- A post on a robot's turret that holds the fixed end of a levelling rod.
- Datum: the point on the turret's pad straight below the rod pin, in the rod's plane. "Behind" is toward the robot's middle.
- Pin: Ø17, 329.6 mm up. The lug's face lies 19 behind the rod's plane; the pin grips 36 mm of metal, then takes an M12 nut.
- Pad: 104 × 50, centred 26 behind. M8 threads at ±41, 12 and 40 behind; Ø8 dowels at ±20, 11 behind.
- A motor's flat side stands 55 behind, up to 187 high.
- At its rearmost the upper arm slopes 34° up to the rear. Its lower edge passes about 23 mm from the pin's axis, on the upper front side, and reaches 35 behind the rod's plane. The arm deepens toward the front, where this edge closes in by 3 mm in 100.
- Rod force: 3.3 kN either way, 3.0 horizontally; about 9 in a rare crash.
- Indoors; 400 a year.

The force acts 330 mm above the pad, so bending at the foot governs. The post is 58 mm wide there in the direction of the rod and 23 mm thick: 3.0 kN × 310 mm / 12,900 mm³ = 72 MPa. The rod runs 32 mm in front of the post's middle, so the upright part of its force, 1.4 kN, bends the post sideways too: 1.4 kN × 32 mm / 5,100 mm³ = 9 MPa, which makes 81 MPa. Ductile iron takes that, and three times as much in a crash. Sand casting gives post, boss and foot in one piece.

The post stands 21 to 44 mm behind the rod's plane, clear of the motor. A Ø60 boss round the pin runs 39 mm deep, and a 3 mm counterbore brings the grip to 36.

The foot is 18 mm thick under its four M8 screws, with flats milled for their heads. Two dowels fix its place, because a shift of the pin would tilt the load.

The upper arm would strike the head at its rearmost. A rebate starting 20 mm from the pin, parallel to the arm in that position, leaves it about 3 mm beside the pin. But the arm deepens toward the front, and at the rebate's front end, 42 mm farther on, 2 mm is left. A rebate starting 22 mm from the pin would leave less than 0.1 mm there, and a cast arm might strike the head.

CAD program (CadQuery, mm):

```python
"""Rod anchor. The origin is on the pin's axis, 120 behind the rod's plane; x points to the robot's rear, y down and z toward the rod."""

from math import acos, atan2, cos, degrees, hypot, radians, sin, tan
import cadquery as cq

SHOULDER_X, SHOULDER_Z = -195, 466
UPPER_ARM_ANGLE = 47
CRANK, CRANK_ANGLE = 230, 14  # short sides of the lower parallelogram
ROD_Y = 120  # plane of both rods; each lies exactly parallel to its arm, as levelling needs
DRAFT, BLEND = 1.2, 3  # of the castings
CLEARANCE = {3: 3.4, 4: 4.5, 5: 5.5, 6: 6.6, 8: 9, 10: 11, 12: 13.5}
DRILL_POINT = 140  # point angle of drills

REAR_OVERRUN, REAR_STROKE = 1, 12  # degrees past its rear limit at which the upper arm meets its buffer, and degrees that the buffer then gives
LARGE_ADAPTER = 22
ROD_BEARING = (17, 35, 10)
WAIST_MOTOR_Z = 214
WAIST_ADAPTER_Z = WAIST_MOTOR_Z - LARGE_ADAPTER
ARM_Y = 82  # output faces of the shoulder and elbow reducers
LUG_GAP, LUG_GRIP, NUT_ROOM = 19, 36, 34  # rod plane to a lug's face; the pin's length in it; counterbore
ANCHOR_R, ANCHOR_NEAR, ANCHOR_WEB, ANCHOR_FOOT = 47, 62, 76, 18
ANCHOR_REBATE = 20  # from the pin to a rebate in the head's far side, which the upper arm enters on its rear buffer's stroke; the arm comes closest at its front end


def polar(r, angle, x=0, y=0):
    return x + r * cos(radians(angle)), y + r * sin(radians(angle))


SHOULDER = (SHOULDER_X, SHOULDER_Z)
ANCHOR_PIN = polar(CRANK, CRANK_ANGLE, *SHOULDER)


def tangent(centre, r, point, way):
    """Where a line from the point touches the circle."""
    dx, dy = point[0] - centre[0], point[1] - centre[1]
    return polar(r, degrees(atan2(dy, dx) + way * acos(r / hypot(dx, dy))), *centre)


def drafted(sketch, z0, z1, parting, edge=0, draft=DRAFT):
    """A prism of a casting: it narrows away from the parting, and its far edges are rounded."""
    start = cq.Workplane("XY", origin=(0, 0, parting))
    prism = start.placeSketch(sketch).extrude(z1 - parting, taper=draft)
    prism = prism.union(start.placeSketch(sketch).extrude(z0 - parting, taper=draft))
    if edge:
        prism = prism.faces("<Z or >Z").edges().fillet(edge)
    return prism


ANCHOR_FOOT_SIZE, ANCHOR_FOOT_Y = (104, 50), 94
ANCHOR_SOLE, ANCHOR_PARTING, ANCHOR_STEP_X = ANCHOR_PIN[1] - WAIST_ADAPTER_Z, 90, 33
NEAR_LUG_Y = ROD_Y - LUG_GAP

length, width = ANCHOR_FOOT_SIZE
leave = tangent((0, 0), ANCHOR_R, (26, 80), -1)
back = tangent((0, 0), ANCHOR_R, (-26, 80), 1)

head = (
    cq.Sketch()
    .segment(leave, (26, 80))
    .segment((26, 80), (-26, 80))
    .segment((-26, 80), back)
    .arc(back, (0, -ANCHOR_R), leave)
    .assemble()
)
web = cq.Sketch().polygon([(-26, 40), (26, 40), (29, ANCHOR_SOLE - 4), (-29, ANCHOR_SOLE - 4), (-26, 40)])
boss = cq.Sketch().circle(30)
foot = (
    cq.Sketch()
    .push([(0, ANCHOR_SOLE - ANCHOR_FOOT / 2 + 4)])
    .rect(length, ANCHOR_FOOT + 12)
    .reset()
    .vertices()
    .fillet(4)
)

# head and web, with the boss blended into both sides
anchor = (
    drafted(head, ANCHOR_WEB, NEAR_LUG_Y - 2, ANCHOR_PARTING, 3)
    .union(drafted(web, ANCHOR_WEB, NEAR_LUG_Y - 2, ANCHOR_PARTING, 3))
    .union(drafted(boss, ANCHOR_NEAR, NEAR_LUG_Y, ANCHOR_PARTING))
    .edges(cq.selectors.BoxSelector((-31, -31, ANCHOR_WEB - 1), (31, 31, NEAR_LUG_Y - 1), boundingbox=True))
    .fillet(2)
)

# foot, blended into the web all round
foot_top = ANCHOR_SOLE - ANCHOR_FOOT - 2
anchor = (
    anchor.union(drafted(foot, ANCHOR_FOOT_Y - width / 2, ANCHOR_FOOT_Y + width / 2, ANCHOR_PARTING, 3))
    .edges(
        cq.selectors.BoxSelector(
            (-31, foot_top - 1, ANCHOR_WEB - 1), (31, foot_top + 1.5, NEAR_LUG_Y - 1), boundingbox=True
        )
    )
    .fillet(BLEND)
)

# machined sole
anchor = anchor.cut(
    cq.Workplane("XY", origin=(0, ANCHOR_SOLE, ANCHOR_FOOT_Y)).box(length + 20, 20, width + 20, centered=(True, False, True))
)

# seats of the screw heads
anchor = anchor.cut(
    cq.Workplane("XY", origin=(0, ANCHOR_SOLE - ANCHOR_FOOT - 2, ANCHOR_FOOT_Y))
    .pushPoints([(way * (ANCHOR_STEP_X + 15), 0) for way in (1, -1)])
    .box(30, 4, width + 2)
)

# rebate for the upper arm
anchor = anchor.cut(
    cq.Workplane("XY")
    .box(2 * ANCHOR_R, ANCHOR_R, NEAR_LUG_Y - ARM_Y, centered=(True, False, False))
    .translate((0, -ANCHOR_REBATE - ANCHOR_R, ARM_Y))
    .rotate((0, 0, 0), (0, 0, 1), REAR_OVERRUN + REAR_STROKE - UPPER_ARM_ANGLE)
)

# the reamed hole of the rod pin, entered from the nut's side
anchor = (
    anchor.copyWorkplane(cq.Workplane(cq.Plane((0, 0, ANCHOR_NEAR), (1, 0, 0), (0, 0, -1))))
    .pushPoints([(0, 0)])
    .cboreHole(ROD_BEARING[0], NUT_ROOM, NEAR_LUG_Y - ANCHOR_NEAR - LUG_GRIP)
)

# screw holes of the foot
anchor = (
    anchor.copyWorkplane(cq.Workplane("XZ", origin=(0, ANCHOR_SOLE - ANCHOR_FOOT, ANCHOR_FOOT_Y)))
    .rarray(82, 28, 2, 2)
    .hole(CLEARANCE[8])
)

# reamed dowel holes in the sole
core = 7.8 / 2
dowel = (
    cq.Workplane("XY")
    .polyline([(0, 3), (4, 3), (4, -10), (core, -10), (core, -11.5), (0, -11.5 - core / tan(radians(DRILL_POINT / 2)))])
    .close()
    .revolve(360, (0, 0, 0), (0, 1, 0))
)
for x in (-20, 20):
    anchor = anchor.cut(dowel.translate((x, ANCHOR_SOLE, ANCHOR_FOOT_Y + 15)))

result = anchor
```
